Chips fly at the underside of a three-jaw gripper, and this part keeps them out of the middle and the jaw channels. Seen from the gripper's centre, it lies in a star-shaped rebate 78 mm wide and 1.2 mm deep with a 100 mm round middle, over channels 69 mm wide at 0, 120 and 240°; the jaws run 1.5 mm above the body's underside, and their finger pads, 34.5 mm wide with 3 mm root fillets, come down through the cover from 79 mm outward when closed and move out by 50 mm. Behind its pad each jaw has an apron, 44 mm wide, that starts 22 mm from the centre when closed and 72 mm when open. A hub behind it has M3 threads at 22.5 mm radius between the arms, their mouths countersunk at 90° to 5 mm, a 25 mm passage stays clear in the centre, nothing may stand below the underside, and 200 are needed yearly.

Only 1.5 mm lies between the underside and the moving jaws. A 1.2 mm steel sheet fills the rebate flush and leaves 0.3 mm of running clearance. Laser cutting suits a flat outline at 200 a year, and paint protects the mild steel.

The arms are 77.2 mm wide, so they rest about 4 mm on the ledge at each side of the channel, with 0.4 mm of play to the rebate. They end 123 mm from the centre, level with the faces of the closed jaws. The channels run on to 173 mm, so their last 50 mm lie open while the jaws are closed, and chips there must be blown out before the jaws open.

Each arm has a notch 42.5 mm wide that starts at 74.5 mm. It clears the pad's root fillets by 1 mm at the sides and 1.5 mm at the back. When the jaw is open, its apron shuts the notch from behind the sheet.

An M3 countersunk head is 1.86 mm high, more than the sheet. The holes are therefore opened to 5.1 mm and countersunk, so that the lower part of each head passes through into the hub. The centre hole is 28 mm.

The model, in OpenSCAD:

```openscad
// Cover.

$fn = 192;

ARMS = [0, 120, 240];
HOLLOWS = [60, 180, 300];
ARM_L = 173;
HUB_ROOM_D = 100;
CENTRE_D = 28;
REBATE_W = 78;
COVER_T = 1.2;
COVER_GAP = 0.4;
NOTCH_W = 42.5;
NOTCH_FROM = 74.5;
NOTCH_R = 5;
COVER_SCREW_R = 22.5;
COVER_HOLE_D = 5.1;
STROKE = 50;
JAW_FACE = ARM_L - STROKE;
SUNK_HEAD_D = 6.72;
eps = 0.01;

// Three arms, with a disc in the middle.
module star(length, width, centre_d) {
    for (a = ARMS)
        rotate(a)
            translate([0, -width / 2])
                square([length, width]);
    circle(d = centre_d);
}

module rounded_rectangle(length, width, r) {
    offset(r = r)
        offset(delta = -r)
            square([length, width], center = true);
}

module cover_outline() {
    difference() {
        star(JAW_FACE, REBATE_W - 2 * COVER_GAP, HUB_ROOM_D - 2 * COVER_GAP);
        for (a = ARMS)
            rotate(a)
                translate([JAW_FACE, 0])
                    rounded_rectangle(2 * (JAW_FACE - NOTCH_FROM), NOTCH_W, NOTCH_R);
    }
}

// A through hole with a 90 degree countersink in the bottom face.
module countersunk_hole() {
    translate([0, 0, -eps]) {
        cylinder(d = COVER_HOLE_D, h = COVER_T + 2 * eps);
        cylinder(r1 = SUNK_HEAD_D / 2 + eps, r2 = 0, h = SUNK_HEAD_D / 2 + eps);
    }
}

module cover() {
    difference() {
        linear_extrude(COVER_T)
            cover_outline();
        translate([0, 0, -eps])
            cylinder(d = CENTRE_D, h = COVER_T + 2 * eps);
        for (a = HOLLOWS)
            rotate(a)
                translate([COVER_SCREW_R, 0, 0])
                    countersunk_hole();
    }
}

cover();
```
